- Steadies the lower end of a hydraulic barrel on the moving mast of a pallet stacker. Two pieces work at each barrel.
- The barrel is 42 mm in diameter and upright. Its axis is 46 mm from the middle of a horizontal bar.
- The bar is 20 mm thick. Its flat top has two M8 threads, 18 mm deep, on its middle line, 16 mm to either side of the barrel's axis.
- The barrel arrives finished, with a 52 mm head at one end and a weld bead near the other.
- It is held lengthwise elsewhere and must not be clamped here.
- Side force: 250 N in any direction, about 2 % of the ram's thrust.
- 1,200 a year, powder coated.

A closed ring for a 42 mm barrel won't pass its 52 mm head or the weld bead, so each piece is a hook that goes on from the side. The second is the same part turned over. It comes from the other side, and together they close round the barrel. One laser-cut shape in 6 mm S355 covers both.

The throat has a radius of 21.25 mm, 0.25 more than the barrel, so it steadies without gripping. The arm round the outside is 6.75 mm wide. When the barrel pulls away from the bar, with 125 N on each hook at 25 mm from that section, it sees about 69 MPa.

Two 9 mm holes, 16 mm either side of the centre line, match the bar's threads and stay in line when the part is flipped. The pair stacks to 12 mm, which leaves an M8 x 25 screw 13 mm of thread.

The part in build123d (millimetres):

```python
"""Ram collar. The barrel's axis is at x = 60, y = 0, and the bar's middle line at x = 14; z = 0 is halfway through the plate."""

import math
from build123d import *

Z = Vector(0, 0, 1)
SIDES = (-1, 1)
CLEARANCE = {3: 3.4, 4: 4.5, 5: 5.5, 6: 6.6, 8: 9, 10: 11, 12: 13.5}
STAGE_GAP = 4  # x of the bar's face away from the barrel
LOW_BAR_T = 20
MAST_RAM_X = 60
MAST_RAM = dict(plunger=30, tube=42, bore=36, head=52, thread=40, piston=35.7, gland_seal=3, foot=(25, 42), plug=14, bevel=0)  # only tube, the barrel's diameter, is used here
RAM_COLLAR, RAM_COLLAR_PLAY, RAM_COLLAR_SCREW_Y = (56, 6), 0.25, 16


def at_z(z):
    return Plane.XY.offset(z)


def edges_of(corners, closed=True):
    """Lines and tangent arcs through corners (u, v) or (u, v, radius)."""
    points, runs, edges = [Vector(c[0], c[1]) for c in corners], [], []
    for k, (p, c) in enumerate(zip(points, corners)):
        if len(c) > 2 and c[2]:
            a, b = (points[k - 1] - p).normalized(), (points[(k + 1) % len(points)] - p).normalized()
            half = math.acos(a.dot(b)) / 2
            runs.append((p + a * (c[2] / math.tan(half)), p + (a + b).normalized() * (c[2] / math.sin(half) - c[2]), p + b * (c[2] / math.tan(half))))
        else:
            runs.append((p,))
    for k, run in enumerate(runs):
        ahead = runs[(k + 1) % len(runs)][0]
        if len(run) == 3:
            edges.append(Edge.make_three_point_arc(*run))
        if (closed or k < len(runs) - 1) and (ahead - run[-1]).length > 1e-6:
            edges.append(Edge.make_line(run[-1], ahead))
    return edges


def sketch(plane, corners):
    face = Face(Wire(edges_of(corners)))
    return plane * (face if face.normal_at().Z > 0 else -face)


def along_z(corners, z0, z1, mode=Mode.ADD):
    extrude(sketch(at_z(z0), corners), z1 - z0, mode=mode)


def facing(spot, way):
    return Plane(spot, z_dir=way).location


def rounds(d, spots, way, length, mode=Mode.ADD):
    with Locations(*(facing(s, way) for s in spots)):
        Cylinder(d / 2, length, align=(Align.CENTER, Align.CENTER, Align.MIN), mode=mode)


def holes(d, spots, way, depth):
    rounds(d, spots, way, depth, Mode.SUBTRACT)


half, t, r = RAM_COLLAR[0] / 2, RAM_COLLAR[1], MAST_RAM["tube"] / 2 + RAM_COLLAR_PLAY
with BuildPart() as p:
    along_z([(STAGE_GAP, -half, 3), (MAST_RAM_X + half, -half, half), (MAST_RAM_X + half, half / 2, 3), (MAST_RAM_X + r, half / 2, 3),
             (MAST_RAM_X + r, -r, r), (MAST_RAM_X - r, -r, r), (MAST_RAM_X - r, half, 3), (STAGE_GAP, half, 3)], -t / 2, t / 2)
    holes(CLEARANCE[8], [(STAGE_GAP + LOW_BAR_T / 2, s * RAM_COLLAR_SCREW_Y, -t / 2) for s in SIDES], Z, t)

result = p.part
```
